The player presses this lever to bend a guitar's pitch. Datum: top of the socket that it plugs into; depths go down.
- Socket: 5 mm bore to 21.5 mm; then two spring jaws, 4.9 mm inside, ending in a 4.2 mm lip from 34 to 35.5 mm. Below that, 5 mm is free.
- The arm goes in and out by hand, turns, and stays where it is left.
- The hand holds a plastic tip, 38 mm long with an M5 thread 13.5 mm deep, about 160 mm from the socket, and presses with up to 60 N.
- The guitar's face is 6 mm below the datum. At full press the arm tips 6.85° about an axis 47 mm behind the socket and 12 mm below the datum. Leave 15 mm for fingers under the tip.
- Sweat; 300 a year.

Strength picks the material. 60 N at 160 mm is 9,600 N mm, and a 4.95 mm stem sees some 810 MPa. So it is 5 mm rod of 42CrMo4, bent and threaded while soft, then hardened to 48 HRC, ground on the stem and chromed. Plating drives hydrogen into steel this hard, and the arm could later snap under load, so it is baked at 200 °C for 20 hours, starting within three hours of plating.

The stem has a part for each zone of the socket. A journal of 4.95 mm fills the solid bore and takes the leverage. Below it the stem is 4.8 mm and clears the jaws. A tapered nose opens the lip, a 4.5 mm head snaps past it, and the lip then grips a 4.4 mm neck. A shoulder above the neck stops the arm on the lip.

The rod rises 45 mm above the socket before it turns toward the hand. At full press the far end sinks about 27 mm, which with a 90° bend would leave some 18 mm under the tip if the rod were rigid. But 60 N also bends the 5 mm rod, upright and all, and the grip springs down about 23 mm more: the tip would strike the guitar's face. So the upper bend is 80°, and the rod climbs 10° toward the hand. The grip starts some 28 mm higher and keeps 18 + 28 − 23 = 23 mm under it, where fingers need 15 mm. A second, gentle bend of 17.5° brings the grip in line with the hand. The end has 12 mm of M5 thread.

The model, in CadQuery:

```python
"""Arm. The origin is the foot of the stem, 38.5 mm below the top of the socket; z goes up and y toward the hand."""

import math

import cadquery as cq

SOCKET_H = 13.5
JAW_END = 22
COLLET_L = 1.5
STEM_D, STEM_FROM, STEM_TO, NOSE_L = 4.95, 17.5, 40, 4.5
STEM = [(2, 0), (2.25, 2), (2.25, 2.5), (2.2, 2.9), (2.2, NOSE_L), (2.4, NOSE_L), (2.4, STEM_FROM - 0.5), (STEM_D / 2, STEM_FROM), (STEM_D / 2, STEM_TO)]
ARM_DEPTH = SOCKET_H + JAW_END - COLLET_L + NOSE_L
ARM_D = 5
ARM_H = ARM_DEPTH + 45
ARM_KNEE = 85
ARM_END = 72
ARM_BEND = 17.5
ARM_CLIMB = 10  # keeps the tip off the guitar's face when the hand's 60 N bends the rod
ARM_R = 7.5
KNEE_R = 30


def turned(*profile):
    """A solid of revolution about z, from its corners (radius, z)."""
    return cq.Workplane("XZ").polyline(profile).close().revolve(360, (0, 0), (0, 1))


bend = math.radians(ARM_BEND)
climb = math.radians(ARM_CLIMB)
along = cq.Vector(0, math.cos(climb), math.sin(climb))
outward = cq.Vector(-math.sin(bend), 0, 0) + along * math.cos(bend)
elbow = cq.Vector(0, 0, ARM_H)
elbow_l = ARM_R * math.tan((math.pi / 2 - climb) / 2)
knee = elbow + along * ARM_KNEE
knee_l = KNEE_R * math.tan(bend / 2)
ARM_TIP = knee + outward * ARM_END

stem_top = cq.Vector(0, 0, ARM_H - elbow_l)
elbow_end = elbow + along * elbow_l
knee_start = knee - along * knee_l
knee_end = knee + outward * knee_l

path = cq.Wire.assembleEdges([
    cq.Edge.makeLine(cq.Vector(0, 0, 0), stem_top),
    cq.Edge.makeTangentArc(stem_top, cq.Vector(0, 0, 1), elbow_end),
    cq.Edge.makeLine(elbow_end, knee_start),
    cq.Edge.makeTangentArc(knee_start, along, knee_end),
    cq.Edge.makeLine(knee_end, ARM_TIP),
])

arm = (
    cq.Workplane("XY")
    .circle(ARM_D / 2)
    .sweep(path)
    .cut(turned(*STEM, (ARM_D, STEM_TO), (ARM_D, 0)))
)

result = arm
```
